- The job: close the top of a survey aircraft's centre wing and carry air load into its ribs. At 3.8 g the mean pressure is about 0.9 kPa.
- Datum: the wing's 30% chord line on the centre line; x forward, y sideways, z up from the chord plane.
- Ribs stand at y ±50, ±180, ±303 and ±351. Chord is 446 mm out to y ±90 and 415 mm at ±358; the upper side rises to 10.4% of the chord. Six stringers, 37 to 64 mm apart, support the skin.
- Four M6 wing bolts with 10 mm heads go down through it at x 77 and −173, y ±66.
- Four parachute lugs, 3 mm thick and 16 mm wide, stand up through it at the same x, y ±57.5.
- Two 30 mm boom tubes, axes at y ±330, z 16, run aft and break out through the surface. A 38 mm ring surrounds each at x −196 to −190.
- A satellite aerial's lead passes at x −8, y 0.
- Needed: 40 a year, weatherproof.

A shallow curved sheet with no undercuts suits vacuum forming over a simple form. ABS 1 mm thick is enough because ribs and stringers hold it in narrow strips; on its own it would buckle. Sunlight makes bare ABS brittle, so the outside gets two-pack paint.

The skin is 714 mm wide, and its loft keeps a constant chord in the middle, then tapers in straight lines to each end.

The openings follow what comes through. The bolts get 12 mm holes, so their heads pass down to their seats below. Each lug gets a 26 × 7.2 mm slot, which leaves 5 mm at each end and about 2 mm at each side for placing the skin over four lugs at once. Each boom gets a notch that is open at the trailing edge, 1.2 mm clear of the tube on either side and wider round the ring. It narrows forward, where the tube sinks below the surface. Its corners are rounded at 4.5 mm, so that cracks do not start there. An 8 mm hole passes the aerial's lead.

Left open, these cuts would let rain in at the bolts, at the lugs and round the booms, where the gap is 1.2 mm at the tube's widest, but about 7 mm just ahead of the ring and at the trailing edge, where the tube lies above the skin. Flexible sealant on a foam backing therefore fills the gap round each boom, once the skin is bonded on and painted. Each slot also runs 1.1 mm into the bolt hole beside it, so one patch covers both: 50 × 40 mm of weatherproof tape, which laps the skin by 11 to 12 mm round an opening of 26 × 18 mm. It goes on when the wing is bolted down and before the parachute is shackled to the lugs; it is slit for the lug and closed round it with a bead of the same sealant. Whenever the bolts are checked or undone, the patch comes off and a new one is fitted. The aerial is bonded over its own hole and closes it.

CAD program (CadQuery, mm):

```python
"""Centre upper skin. Taped patches close the bolt holes and lug slots, and sealant the gaps round the booms."""

import math
import cadquery as cq

BOND = 0.15  # glue line
SEAM = BOND / 2
ROOT_CHORD = 446
BREAK_CHORD = 415
ROOT_HALF = 90
BREAK_Y = 358
SKIN = 1.0
FOIL = [(0, 0), (0.008, 0.0155), (0.025, 0.033), (0.06, 0.056), (0.12, 0.078), (0.2, 0.095), (0.3, 0.104), (0.4, 0.104), (0.5, 0.098), (0.6, 0.0855), (0.7, 0.066)]
POST = (28, 14)
POST_Y = 66
POST_X = (77, -173)
LUG_T = 3
LUG_Y = POST_Y - POST[1] / 2 - LUG_T / 2
WING_GPS_X = -8
BOOM_Y = 330
SOCKET_D = 30
BOOM_PLATE_X = {"Boom plate": -52, "Rear boom plate": -196}  # rear faces of the plates that ring the booms, from the datum
RING_R = SOCKET_D / 2 + 4


def contour(points, slope, aft, grow):
    """One side of an aerofoil: a curved nose through points, then a flat that falls by slope to x = aft; grown by grow."""
    points = [cq.Vector(*p) for p in points]
    length = points[0].x - points[-1].x
    steps = [math.sqrt((points[0].x - p.x) / length) for p in points]
    rise = (points[1].y - points[0].y) / steps[1]
    ways = [cq.Vector(-0.05 * rise, rise), cq.Vector(-2 * length, -2 * length * slope)]
    base = cq.Edge.makeSpline(points, tangents=ways, parameters=steps, scale=False)
    run = [base.tangentAt(s, mode="parameter") for s in steps]
    moved = [points[0] + cq.Vector(grow, 0)]
    moved += [p + cq.Vector(t.y, -t.x) * grow for p, t in zip(points[1:], run[1:])]
    ways[0] = ways[0] * ((moved[1].y - moved[0].y) / steps[1] / rise)
    end = cq.Vector(aft, moved[-1].y - (moved[-1].x - aft) * slope)
    nose = cq.Edge.makeSpline(moved, tangents=ways, parameters=steps, scale=False)
    return [nose, cq.Edge.makeLine(moved[-1], end)], moved[0], end


def wing_contour(chord, grow):
    """grow is measured from the inside of the skin."""
    te, inside = -0.7 * chord, chord - SKIN
    u, v = FOIL[-1]
    return contour([(te + (1 - u) * inside, SEAM + v * inside) for u, v in FOIL], v / (1 - u), te, grow)


def closed(one, other):
    """The wire round two contours."""
    return cq.Wire.assembleEdges([
        *one[0],
        cq.Edge.makeLine(one[2], other[2]),
        *other[0][::-1],
        cq.Edge.makeLine(other[1], one[1]),
    ])


def centre_chord(y):
    return ROOT_CHORD + (BREAK_CHORD - ROOT_CHORD) * max(abs(y) - ROOT_HALF, 0) / (BREAK_Y - ROOT_HALF)


CENTRE_STATIONS = [(y, centre_chord(y)) for y in (1 - BREAK_Y, -ROOT_HALF, ROOT_HALF, BREAK_Y - 1)]

sections = [
    closed(wing_contour(c, SKIN), wing_contour(c, 0)).moved(cq.Plane.XZ(origin=(0, y, 0)).location)
    for y, c in CENTRE_STATIONS
]
skin = cq.Workplane(obj=cq.Solid.makeLoft(sections, True))

# Bolt holes, the bridle lugs' slots, the boom sockets' notches and the aerial's lead
bolts = (
    cq.Workplane("XY")
    .pushPoints([(x, s * POST_Y) for x in POST_X for s in (-1, 1)])
    .circle(12 / 2)
    .extrude(60)
)
slots = (
    cq.Workplane("XY")
    .pushPoints([(x, s * LUG_Y) for x in POST_X for s in (-1, 1)])
    .rect(26, 7.2)
    .extrude(60)
    .edges("|Z")
    .fillet(3.2)
)
lead = cq.Workplane("XY").center(WING_GPS_X, 0).circle(8 / 2).extrude(60)

te, half, ring = -0.7 * centre_chord(BOOM_Y), SOCKET_D / 2 + 1.2, BOOM_PLATE_X["Rear boom plate"]
outline = [(te - 20, half), (ring - 25, half), (ring - 4, RING_R + 1.2), (ring + 10, RING_R + 1.2), (te + 125, half - 5), (te + 150, 5)]
outline += [(x, -y) for x, y in outline[::-1]]
notch = (
    cq.Workplane("XY")
    .placeSketch(cq.Sketch().polygon(outline + outline[:1]).vertices().fillet(4.5))
    .extrude(60)
)

result = (
    skin.cut(bolts)
    .cut(slots)
    .cut(notch.translate((0, -BOOM_Y, 0)))
    .cut(notch.translate((0, BOOM_Y, 0)))
    .cut(lead)
)
```
